Two treads on a fold-out flap let people climb into a simulator's cabin. The flap then folds in and turns over with the cabin.

Datum: the tread's rear edge, at its middle; x forward, y sideways, underside at z = 0.

- It rests on two lips from y = ±228 to ±262, with M6 nuts at x = 25 and 125, y = ±243. Under the upper tread the lips end at x = 159; under the lower one they run only from x = 4 to 138.
- A cross-bearer 80 mm wide lies under it between the lips, with M6 threads at x = 80 and 124, y = ±212. The bearer hangs from the tread and doesn't touch the lips.
- Dampers run outside y = ±273.
- Load: one foot, 1,500 N, anywhere. Shoes may be wet.
- Depth for a foot: at least 170 mm.
- 24 a year.

Grip must come from the sheet itself, because anything stuck on could fly off when the cabin turns. A turret press punches the holes and embosses slanting studs 1.5 mm high. The studs keep clear of the screws so that the heads sit flat.

The sheet is 3 mm steel S355, zinc-plated, 536 mm wide and 188 mm deep. Across the 456 mm between the lips it couldn't carry a foot alone: 171 N m would mean over 500 MPa. With the bearer it only bridges the 16 mm from the bearer's screws to the lip. But the bearer passes its load on over its own 80 mm only, 67 mm net of the two screw holes. There 1,500 N close to one lip makes 24 N m and about 230 MPa. Aluminium 5052-H32 may yield at 160 MPa and would bend for good beside the lip, while S355 yields at 355 MPa. In steel a tread weighs 2.6 kg, 1.7 kg more than in aluminium. In front of the bearer and behind it the sheet overhangs by up to 62 mm, and a foot there is to be load-tested.

The front edge turns down by 18 mm. That gives a rounded nose and keeps the edge straight between the lips.

The part in CadQuery (millimetres):

```python
"""Flap tread."""

import math
import cadquery as cq

SHEET_T = 3.04  # steel S355: aluminium 5052 would bend for good beside the lips
CLEAR = {3: 3.4, 4: 4.5, 5: 5.5, 6: 6.6, 8: 9, 10: 11, 12: 13.5}
TREAD_LIP = 18
STUD_L, STUD_W, STUD_H, STUD_PITCH = 30, 6, 1.5, 42  # raised pattern of the treads
FLAP_TREAD_L = 185
FLAP_TREAD_Y = 268
FLAP_TREAD_SCREWS = (25, 125)
FLAP_SCREW_Y = 243
BEARER_AT = 102
BEARER_SCREWS = (44, 424)


def grid(dx, dy, at=(0, 0)):
    return [(at[0] + a * dx / 2, at[1] + b * dy / 2) for a, b in ((1, 1), (-1, 1), (-1, -1), (1, -1))]


flap_tread_screws = [(u, s * FLAP_SCREW_Y) for u in FLAP_TREAD_SCREWS for s in (1, -1)]
bearer_screws = grid(*BEARER_SCREWS, (BEARER_AT, 0))
screws = [*flap_tread_screws, *bearer_screws]


def tread_studs(length, half_width, keep_off):
    """The raised pattern (x, y, angle), laid crosswise inside the shape and clear of the screws."""
    rows = int((length - 56) / STUD_PITCH)
    studs = [
        ((length - 6 + (2 * i - rows) * STUD_PITCH) / 2, j * STUD_PITCH, 45 if (i + j) % 2 else -45)
        for i in range(rows + 1)
        for j in range(-9, 10)
    ]
    return [s for s in studs if abs(s[1]) < half_width - 24 and all(math.dist(s[:2], p) > 30 for p in keep_off)]


def tread_blank():
    """Its underside lies on z = 0, with a lip turned down at the nose."""
    nose = FLAP_TREAD_L + 3.5
    bend = math.ceil(SHEET_T)  # inner radius
    return (
        cq.Workplane("XZ")
        .polyline([
            (0, 0),
            (nose - SHEET_T, 0),
            (nose - SHEET_T, SHEET_T - TREAD_LIP),
            (nose, SHEET_T - TREAD_LIP),
            (nose, SHEET_T),
            (0, SHEET_T),
        ])
        .close()
        .extrude(FLAP_TREAD_Y, both=True)
        .edges(">X and >Z")
        .fillet(bend + SHEET_T)
        .edges(cq.selectors.NearestToPointSelector((nose - SHEET_T, 0, 0)))
        .fillet(bend)
        .copyWorkplane(cq.Workplane("XY", origin=(0, 0, SHEET_T)))
        .pushPoints(screws)
        .hole(CLEAR[6])
    )


stud_outline = (
    cq.Sketch()
    .rect(STUD_L + 2 * STUD_H, STUD_W + 2 * STUD_H)
    .vertices()
    .fillet(STUD_W / 3 + STUD_H)
)
stud = cq.Workplane("XY").placeSketch(stud_outline).extrude(STUD_H, taper=45).solids().val()
studs = cq.Workplane("XY").newObject([
    stud.moved(cq.Location((x, y, 0), (0, 0, 1), angle))
    for x, y, angle in tread_studs(FLAP_TREAD_L, FLAP_TREAD_Y, screws)
])

result = tread_blank().union(studs.translate((0, 0, SHEET_T))).cut(studs)
```
